We need a wheel centre that joins a foam tyre to a thin axle on a racing robot, two a year.

Take the gearbox's outer face as zero and measure outward. The axle is 2.95 mm in diameter and ends at 13 mm. It has a flat, 0.4 mm deep and 4 mm long, centred at 4 mm. The tyre is 44 mm across with a 30.4 mm bore that may be stretched a little; it must sit from 6 to 26 mm. Washers on the gearbox face come to within 20 mm of the axle's centre, with screw heads about 3 mm proud.

The motor delivers 67 mN m at stall. A leaning hand puts 100 N on the tyre. Inward thrust should end on the gearbox face close to the axle. The wheel has to come off with the tyre in place. Low weight helps the robot to speed up.

Thin walls, a captive nut and a dished web in one piece suit printing in PA12, and two a year justify no mould.

The rim is 31 mm across, so the tyre's bore is stretched over it, and its wall is 1.2 mm. It runs inboard past the tyre, to 1.5 mm. An M3 set screw at 4 mm meets the axle's flat, and its key enters through a 3.4 mm hole in the rim that ends 0.3 mm short of the tyre. The wheel thus comes off with the tyre in place. A lug on the stem holds a steel nut, since a thread in nylon would strip.

The 7 mm stem ends 0.2 mm from the gearbox and takes inward thrust near the axle. The inner lip is 35 mm across and passes 2.5 mm inside the washers.

A 1.2 mm web and five ribs carry load from boss to rim. The 100 N lean is to be tested.

The model, in CadQuery:

```python
"""Hub. A dished wheel; z runs outward from the stem's end, which is 0.2 outside the gearbox's face.

TYRE_OUT, RIM_IN, WEB_OUT, BOSS_OUT, STEM_IN, SET_Y and LUG_IN are counted from the robot's middle, where that face is at 44.
"""

import cadquery as cq

TYRE_OUT = 70
RIM_D, RIM_WALL, RIM_IN = 31, 1.2, 45.5
LIP_D, INNER_LIP_D, LIP_T = 32.4, 35, 0.8
WEB_OUT, WEB_T = 57, 1.2
BOSS_D, BOSS_OUT, BOSS_RECESS_D, BOSS_RECESS = 9.5, 63, 4.5, 2
RIBS, RIB_T, RIB_TURN, RIB_DROP = 5, 1.2, -30, 1  # spokes from the boss to the rim
STEM_D, STEM_IN, HUB_BORE = 7, 44.2, 3.2  # the stem's end takes the wheel's inward thrust
SET_Y = 48
LUG_W, LUG_R, LUG_IN, NUT_SEAT, NUT_SLOT = 10, 7.7, 44.8, 5.2, (2.7, 5.8, 6.6)
M3_CLEAR = 3.4
LEAD_IN = 0.3

rim, bore, lip = RIM_D / 2, RIM_D / 2 - RIM_WALL, LIP_D / 2
lug, start, screw, back, web, boss, seat = (y - STEM_IN for y in (LUG_IN, RIM_IN, SET_Y, WEB_OUT - WEB_T, WEB_OUT, BOSS_OUT, TYRE_OUT))

hub = (
    cq.Workplane("XZ")
    .polyline([(0, 0), (STEM_D / 2, 0), (STEM_D / 2, back), (bore, back), (bore, start), (INNER_LIP_D / 2, start), (INNER_LIP_D / 2, start + LIP_T),
               (rim, start + LIP_T), (rim, seat), (lip, seat), (lip, seat + LIP_T - LEAD_IN), (lip - LEAD_IN, seat + LIP_T),
               (bore + LEAD_IN, seat + LIP_T), (bore, seat), (bore, web), (BOSS_D / 2, web), (BOSS_D / 2, boss), (0, boss)])
    .close()
    .revolve(360, (0, 0, 0), (0, 1, 0))
)

rib = cq.Workplane("XY", origin=(BOSS_D / 3, 0, web)).box(
    rim - RIM_WALL / 2 - BOSS_D / 3, RIB_T, boss - RIB_DROP - web, centered=(False, True, False)
)
for k in range(RIBS):
    hub = hub.union(rib.rotate((0, 0, 0), (0, 0, 1), RIB_TURN + k * 360 / RIBS))

set_lug = (
    cq.Workplane("XY", origin=(0, 0, lug))
    .circle(LUG_W / 2)
    .extrude(back - lug)
    .union(cq.Workplane("XY", origin=(0, 0, lug)).box(LUG_R, LUG_W, back - lug, centered=(False, True, False)))
)
nut_slot = cq.Workplane("XY", origin=(NUT_SEAT - NUT_SLOT[0], 0, -NUT_SLOT[2] / 2)).box(
    NUT_SLOT[0], NUT_SLOT[1], NUT_SLOT[2] + screw, centered=(False, True, False)
)
screw_hole = cq.Workplane("YZ", origin=(0, 0, screw)).circle(M3_CLEAR / 2).extrude(lip)
hub = hub.union(set_lug).cut(nut_slot).cut(screw_hole)

result = (
    hub.copyWorkplane(cq.Workplane("XY", origin=(0, 0, boss)))
    .pushPoints([(0, 0)])
    .cboreHole(HUB_BORE, BOSS_RECESS_D, BOSS_RECESS)
)
```
